- Carries the wrist of a robot arm and the motor that bends it. Datum: centre of the wrist axis.
- Behind: the roll reducer's face at 208 mm, Ø60, with sixteen M3 threads on Ø54. The fixed Ø89 neck round it ends at 211 mm.
- Ahead: a wrist drum Ø90 × 62 with a Ø78 nose, swinging ±120°.
- Wrist reducer: Ø80 flange seated 38 mm to one side, twelve M3 on Ø74. Opposite it, a Ø79.9 stub flange at 38 mm, six M3 on Ø74.
- Motor: 40 mm square, 96 mm long, parallel to the wrist axis and 120 mm behind it. Its plate is 68 × 46 mm, with M3 screws on 56 × 28 mm.
- A 10 mm bundle of five lines enters through the roll axis. The motor's two cables and an earth wire end here, the wire on an M4 screw; the other two cables leave through the stub.
- Side covers, hollow to 9 mm beyond the side faces. Each has one M3 screw in this part, 202 mm behind the datum, and two in posts on the wrist's Ø74 circle.
- Everything must pass a 170 mm round opening.
- Peak torque: 54 Nm in roll, 37 Nm at the wrist. Coolant mist. 300 a year.

A box with two jaws holds the wrist on both sides and encloses the motor. It is sand cast in A356, parted through the roll and wrist axes, with 5 mm walls, 4.5 mm round the side openings.

The body is 108 mm wide and 90 mm high, so its corners lie on a 141 mm circle and leave room for side covers within 170 mm. The jaws stand 32.5 mm from the middle at the drum, 1.5 mm clear of it, and 40 mm elsewhere, 1 mm clear of the nose.

A 6.2 mm bulkhead behind the wrist ties the jaws together. While the wrist and the motor are out, its Ø62 opening lets a driver reach the sixteen roll screws, whose heads span Ø59.5, and a lid closes it. The rear wall is 9 mm thick under those screws.

The threads for the wrist's reducer and stub go right through the jaws, so their screws and the side covers' four posts take a sealing thread locker against the mist.

The motor sits on a 7 mm web with a window, milled level with the reducer's seat so that the belt runs true. Being 96 mm long, it reaches past the far side face, into the hollow of the cover there.

The part in FreeCAD (millimetres):

```python
"""Forearm."""

import math

import FreeCAD as App
import Part
from FreeCAD import Vector

FOREARM_LENGTH = 347
DRAFT = 1.0
LEAN = math.tan(math.radians(DRAFT))
WALL = 5  # cast walls
STOCK = 2  # on cast faces that are machined
CORE_FILLET = 3  # inside the castings
CORED = 3  # a cored hole's radius under its bore
LEAD_IN = 0.5
EDGE_BREAK = 0.4  # round the milled faces of the castings, where a hand meets them
PITCH = {2.5: 0.45, 3: 0.5, 4: 0.7, 5: 0.8, 6: 1.0, 8: 1.25, 10: 1.0, 16: 1.5}
CLEAR = {3: 3.4, 4: 4.5, 5: 5.5, 6: 6.6, 8: 9, 10: 11}
HEAD = {3: 5.5, 4: 7, 5: 8.5, 6: 10, 8: 13}
ZERO_D, ZERO_DEPTH, ZERO_EDGE = 3, 3.5, 5
NECK_R = 44.5
NECK_END = 136
FORE_R, FORE_OUT = 45, 54
FORE_END = FOREARM_LENGTH - NECK_END - 1
FORE_CORNER, FORE_PLATE, FORE_TAPER, FORE_TAPER_R = 199, 47, (143, 200), 66
FORE_CORNER_FILLET = 4
JAW_IN, JAW_BOSS_IN, JAW_DEPTH = 40, 32.5, 73
FORE_POCKET_R = 40.5
FORE_POCKET_LENGTH = 135
FORE_POCKET_FLOOR = 45
FORE_WALL, BULKHEAD_T, BULKHEAD_HATCH, FORE_WALL_IN = 5, 7, 62, 199
J5_BOLTS = 74
FORE_COVER_SCREW = (202, 0)
CLIP_T = 1
CLIP_BOSS_R = 4.5
FORE_CLIP_D, FORE_CLIP_REACH = 9.5, 10  # its bore, and the screw's distance from the bundle's middle
FORE_CLIP_X, FORE_CLIP_Y, FORE_CLIP_Z = -46, 146, -22  # the bundle's middle in the link
EARTH_FACE_D = 10
FORE_EARTH_Y = 92
J4_RING_D, J4_RING_BOLTS, J4_RING_COUNT, J4_RECESS, J4_HOLE = 60, 54, 16, 2, 36
J5_D, J5_COUNT, J5_SEAL_D = 80, 12, 68
PIN_SHANK = 2
MOTOR_SOCKET = (24, 12, 12)
J5_CENTRES = 120
J5_PLATE = (68, 46)
J5_SLOTS = (56, 28)
SLOT_TRAVEL = 3
J5_WINDOW = (48, 43)
J5_SEAT = 38
J5_IDLER_COUNT = 6
TUBE_RIM = 2
TUBE_RIM_OUT = 1.5
FAR = 600

X, Y, Z = Vector(1, 0, 0), Vector(0, 1, 0), Vector(0, 0, 1)
DOWN, FRONT = Vector(0, 0, -1), Vector(0, -1, 0)
SIDES = (1, -1)


def face(origin, normal, u):
    """A placement with its z along the normal and its x along u."""
    return App.Placement(Vector(*origin), App.Rotation(u, normal.cross(u), normal, "ZXY"))


def shifted(plane, u=0, v=0, w=0):
    return plane * App.Placement(Vector(u, v, w), App.Rotation())


def side(sign, x, u=DOWN):
    """A face that looks along +x or -x, about a joint's axis."""
    return face((sign * x, 0, 0), Vector(sign, 0, 0), u)


def along(y, sign=-1, u=DOWN):
    """A face that looks forward (or with sign 1 backward)."""
    return face((0, y, 0), Vector(0, sign, 0), u)


def polar(r, angle):
    return (r * math.cos(math.radians(angle)), r * math.sin(math.radians(angle)))


def circle_of(d, count, start=0):
    return [polar(d / 2, start + 360 * k / count) for k in range(count)]


def corners(w, h, u=0, v=0):
    return [(u + a * w / 2, v + b * h / 2) for a, b in ((1, 1), (-1, 1), (-1, -1), (1, -1))]


def rod(plane, r, start, end):
    """A cylinder along a plane's z."""
    return Part.makeCylinder(r, end - start, Vector(0, 0, start)).transformed(plane.toMatrix())


def block(xs, ys, zs):
    return Part.makeBox(xs[1] - xs[0], ys[1] - ys[0], zs[1] - zs[0], Vector(xs[0], ys[0], zs[0]))


def prism(plane, profile, start, end):
    solid = profile.translated(Vector(0, 0, start)).extrude(Vector(0, 0, end - start))
    return solid.transformed(plane.toMatrix())


def outline(points, radius=0):
    """Joins corners with lines; square corners can be rounded."""
    points = [Vector(u, v, 0) for u, v in points]
    if not radius:
        return Part.Face(Part.makePolygon(points + points[:1]))
    arcs = []
    for before, corner, after in zip(points[-1:] + points[:-1], points, points[1:] + points[:1]):
        start = corner + (before - corner).normalize() * radius
        end = corner + (after - corner).normalize() * radius
        centre = start + end - corner
        arcs.append((start, centre + (corner - centre).normalize() * radius, end))
    edges = []
    for arc, following in zip(arcs, arcs[1:] + arcs[:1]):
        edges.append(Part.Arc(*arc).toShape())
        edges.append(Part.LineSegment(arc[2], following[0]).toShape())
    return Part.Face(Part.Wire(edges))


def oval(r, length):
    """Half circles about u = 0 and u = length, joined."""
    return Part.Face(Part.Wire([
        Part.Arc(Vector(0, r, 0), Vector(-r, 0, 0), Vector(0, -r, 0)).toShape(),
        Part.LineSegment(Vector(0, -r, 0), Vector(length, -r, 0)).toShape(),
        Part.Arc(Vector(length, -r, 0), Vector(length + r, 0, 0), Vector(length, r, 0)).toShape(),
        Part.LineSegment(Vector(length, r, 0), Vector(0, r, 0)).toShape(),
    ]))


def spin(profile, plane):
    """Revolves (r, z) corners about a plane's z."""
    points = [Vector(r, 0, z) for r, z in profile]
    section = Part.Face(Part.makePolygon(points + points[:1]))
    return section.revolve(Vector(0, 0, 0), Vector(0, 0, 1), 360).transformed(plane.toMatrix())


def slab(across, low, high):
    """All between low and high along "across" at the parting; both faces lean out along z."""
    span = 200
    drop = span * LEAN
    section = [(low, 0), (low - drop, -span), (high + drop, -span), (high, 0), (high + drop, span), (low - drop, span)]
    return prism(face((0, 0, 0), across.cross(Z), across), outline(section), -FAR, FAR)


def seat(plane, d, depth, lead=LEAD_IN):
    r = d / 2
    mouth = [(r, -lead), (r + lead, 0)] if lead else []
    return spin([(0, -depth), (r, -depth), *mouth, (r + lead, 1), (0, 1)], plane)


def holes(plane, spots, d, depth, tap=False, head=None):
    """A tapped hole is drilled deeper than its thread; a head is a spot face's diameter and depth."""
    r = d / 2
    low = [(0, -depth)]
    if tap:
        drill_r, drill_depth = r - PITCH[d] / 2, depth + 3 * PITCH[d]
        low = [(0, -drill_depth), (drill_r, -drill_depth), (drill_r, -depth)]
    top = [(r, -head[1]), (head[0] / 2, -head[1]), (head[0] / 2, 0)] if head else [(r, 0)]
    profile = [*low, (r, -depth), *top, (0, 0)]
    return Part.makeCompound([spin(profile, shifted(plane, u, v)) for u, v in spots])


def zero_hole(x, y, z):
    """It is bored from a little outside the cast face."""
    return holes(face((x, y, z + 1), Z, X), [(0, 0)], ZERO_D, ZERO_DEPTH + 1)


def fore_view():
    """The forearm's side, and its covers' outline."""
    tip = FORE_END - 0.5
    rise = tip - FORE_CORNER
    end_r = (FORE_R ** 2 + rise ** 2) / (2 * rise)
    r = FORE_CORNER_FILLET
    middle = Vector(tip - end_r, 0, 0)
    centre = Vector(middle.x + math.sqrt((end_r - r) ** 2 - (FORE_R - r) ** 2), FORE_R - r, 0)
    out = (centre - middle).normalize()
    corner = [centre + out * r, centre + (out + Vector(0, 1, 0)).normalize() * r, Vector(centre.x, FORE_R, 0)]
    lower = [Vector(p.x, -p.y, 0) for p in reversed(corner)]
    return Part.Face(Part.Wire([
        Part.Arc(Vector(0, FORE_R, 0), Vector(-FORE_R, 0, 0), Vector(0, -FORE_R, 0)).toShape(),
        Part.LineSegment(Vector(0, -FORE_R, 0), lower[0]).toShape(),
        Part.Arc(*lower).toShape(),
        Part.Arc(lower[2], Vector(tip, 0, 0), corner[0]).toShape(),
        Part.Arc(*corner).toShape(),
        Part.LineSegment(corner[2], Vector(0, FORE_R, 0)).toShape(),
    ]))


def fore_taper(inset, u):
    """The cone that takes the forearm's box into its round neck."""
    start, end = FORE_TAPER
    start_r = FORE_TAPER_R - inset + 12 * (FORE_TAPER_R - NECK_R) / (end - start)
    profile = [(0, start - 12), (start_r, start - 12), (NECK_R - inset, end), (NECK_R - inset, FORE_END), (0, FORE_END)]
    return spin(profile, along(0, 1, u))


def jaw_gap(half):
    return slab(X, -half, half).common(slab(Y, -FAR, JAW_DEPTH))


YZ = face((0, 0, 0), X, Y)
FORE_FACE = along(FORE_END, 1)
J4_RING_FACE = shifted(FORE_FACE, w=-J4_RECESS)
J4_RING_WALL = FORE_END - J4_RECESS - FORE_WALL_IN
J5_MOTOR_AT = face((J5_SEAT, J5_CENTRES, 0), X, FRONT)
JAW_LID_FACE = along(JAW_DEPTH + 0.8)
JAW_LID_SCREWS = corners(60, 52)
LID_BOSS, LID_BOSS_R = 11.5, 6  # metal behind and round a lid's blind threads

# in the top of the clip's boss
FORE_CLIP_THREAD = shifted(face((FORE_CLIP_X, FORE_CLIP_Y, FORE_CLIP_Z), Vector(-1, 0, 0), DOWN),
                           FORE_CLIP_REACH, 0, -FORE_CLIP_D / 2 - CLIP_T)
# level with the clip's boss; spot-faced, and masked for painting
FORE_EARTH = shifted(FORE_CLIP_THREAD, 0, FORE_CLIP_Y - FORE_EARTH_Y, STOCK)


def fore_body():
    """About the wrist centre, parted at z = 0."""
    trunk = fore_taper(0, X)
    trunk = trunk.fuse(prism(YZ, outline([(FORE_TAPER[0], -22), (FORE_END - 5, -22), (FORE_END - 4, 0), (FORE_END - 5, 22), (FORE_TAPER[0], 22)]), -FORE_OUT, FORE_OUT))
    trunk = trunk.common(block((-FORE_PLATE - 3, FORE_PLATE + 3), (-FAR, FAR), (-FORE_R, FORE_R)))

    scoop = slab(X, -FORE_PLATE, FORE_PLATE)
    scoop = scoop.cut(block((-FAR, FAR), (-FAR * 2, FORE_TAPER[0] - 5), (-FAR, FAR)))

    body = prism(YZ, fore_view(), -FORE_OUT, FORE_OUT)
    body = body.cut(scoop).fuse(trunk).removeSplitter()
    body = body.cut(jaw_gap(JAW_IN).cut(rod(side(1, 0), FORE_R - 0.5, -FAR, FAR)))
    body = body.cut(jaw_gap(JAW_BOSS_IN))
    return body.removeSplitter()


def fore_room():
    bulkhead = JAW_DEPTH + BULKHEAD_T
    back = FORE_WALL_IN - STOCK
    box = block((-FORE_PLATE, FORE_PLATE), (bulkhead, back), (FORE_WALL - FORE_R, FORE_R - FORE_WALL))
    box = box.makeFillet(CORE_FILLET, [e for e in box.Edges if e.CenterOfMass.y < back - 0.01])

    room = fore_taper(WALL, DOWN)
    room = room.fuse(block((-FAR, FAR), (bulkhead, FORE_TAPER[0] - 11), (-FAR, FAR)))
    room = room.common(box)
    for u, v in JAW_LID_SCREWS:
        room = room.cut(rod(shifted(JAW_LID_FACE, u, v), LID_BOSS_R, -LID_BOSS, 0))
    # web that carries the J5 motor
    room = room.cut(prism(J5_MOTOR_AT, outline(corners(J5_PLATE[0] + 10, 2 * FORE_R)), -7, STOCK))
    room = room.fuse(prism(J5_MOTOR_AT, outline(corners(J5_WINDOW[0], J5_WINDOW[1] + MOTOR_SOCKET[1], 0, MOTOR_SOCKET[1] / 2), 3), -8, STOCK + 1))
    for s in SIDES:
        room = room.fuse(prism(side(s, 0, Y), oval(FORE_POCKET_R, FORE_POCKET_LENGTH), FORE_POCKET_FLOOR, FORE_OUT + 10))
    # metal round each thread, left standing in the core; it reaches to a wall
    room = room.cut(prism(FORE_CLIP_THREAD, oval(CLIP_BOSS_R, 10), -13, 0))
    room = room.cut(prism(FORE_EARTH, oval(CLIP_BOSS_R, 10), -15, 0))
    room = room.fuse(rod(side(1, 0), J5_SEAL_D / 2 - CORED, -FORE_OUT, FORE_OUT))
    room = room.fuse(rod(FORE_FACE, J4_HOLE / 2 - CORED, -20, 10))
    room = room.fuse(rod(JAW_LID_FACE, BULKHEAD_HATCH / 2, -BULKHEAD_T, 0))
    room = room.fuse(prism(JAW_LID_FACE, outline(corners(BULKHEAD_HATCH + 14, BULKHEAD_HATCH + 14), 6), 0, 6))
    return room.removeSplitter()


def make_forearm():
    part = fore_body()
    rims = [e for e in part.Edges
            if abs(abs(e.CenterOfMass.x) - FORE_OUT) < 0.01 or abs(e.CenterOfMass.y - FORE_END) < 0.01]
    part = part.makeChamfer(EDGE_BREAK, rims)
    part = part.cut(fore_room())

    j5_motor_seat = outline(corners(J5_PLATE[0] + SLOT_TRAVEL + 1, J5_PLATE[1] + 2), 5.5)
    cuts = [
        prism(J5_MOTOR_AT, j5_motor_seat, 0, FORE_POCKET_FLOOR - J5_SEAT + 1),
        # pilot, passage, screw holes and pin hole where the link takes J4's circular spline
        seat(FORE_FACE, J4_RING_D, J4_RECESS),
        seat(J4_RING_FACE, J4_HOLE, J4_RING_WALL + STOCK, 0),
        holes(J4_RING_FACE, circle_of(J4_RING_BOLTS, J4_RING_COUNT, 180 / J4_RING_COUNT), CLEAR[3], J4_RING_WALL + STOCK),
        holes(J4_RING_FACE, [(J4_RING_BOLTS / 2, 0)], PIN_SHANK, J4_RING_WALL + STOCK),
        # takes the rim of a cable tube, which the circular spline then shuts in
        seat(J4_RING_FACE, J4_HOLE + 2 * TUBE_RIM_OUT + 0.4, TUBE_RIM, 0),
        # the inner face of that wall, spot-faced for the screw heads
        seat(along(FORE_WALL_IN - STOCK), J4_RING_BOLTS + HEAD[3] + 1.5, STOCK, 0),
    ]
    # pilot, bore and threads where a cheek takes a reducer and its seal, or an idler's stub
    for s in SIDES:
        floor = side(s, J5_SEAT, Y)
        above, wall = FORE_POCKET_FLOOR - J5_SEAT, J5_SEAT - JAW_BOSS_IN
        cuts += [
            seat(shifted(floor, w=above), J5_D, above, 0.3),
            seat(floor, J5_SEAL_D, wall, 0.3 if s > 0 else 0),
            holes(floor, circle_of(J5_BOLTS, J5_COUNT if s > 0 else J5_IDLER_COUNT), 3, wall),
            holes(side(s, FORE_OUT, Y), [FORE_COVER_SCREW], 3, 7, tap=True),
        ]
    cuts += [
        holes(J5_MOTOR_AT, corners(*J5_SLOTS), 3, 7),
        holes(JAW_LID_FACE, JAW_LID_SCREWS, 3, 7, tap=True),
        zero_hole(0, FORE_END - ZERO_EDGE, NECK_R),
        zero_hole(-(JAW_IN + JAW_BOSS_IN) / 2 - 1, 0, FORE_R),
        holes(FORE_CLIP_THREAD, [(0, 0)], 4, 8, tap=True),
        holes(FORE_EARTH, [(0, 0)], 4, 8 + STOCK, tap=True, head=(EARTH_FACE_D, STOCK)),
    ]
    for tool in cuts:
        part = part.cut(tool)
    return part.removeSplitter()


result = make_forearm()
Part.show(result)
```
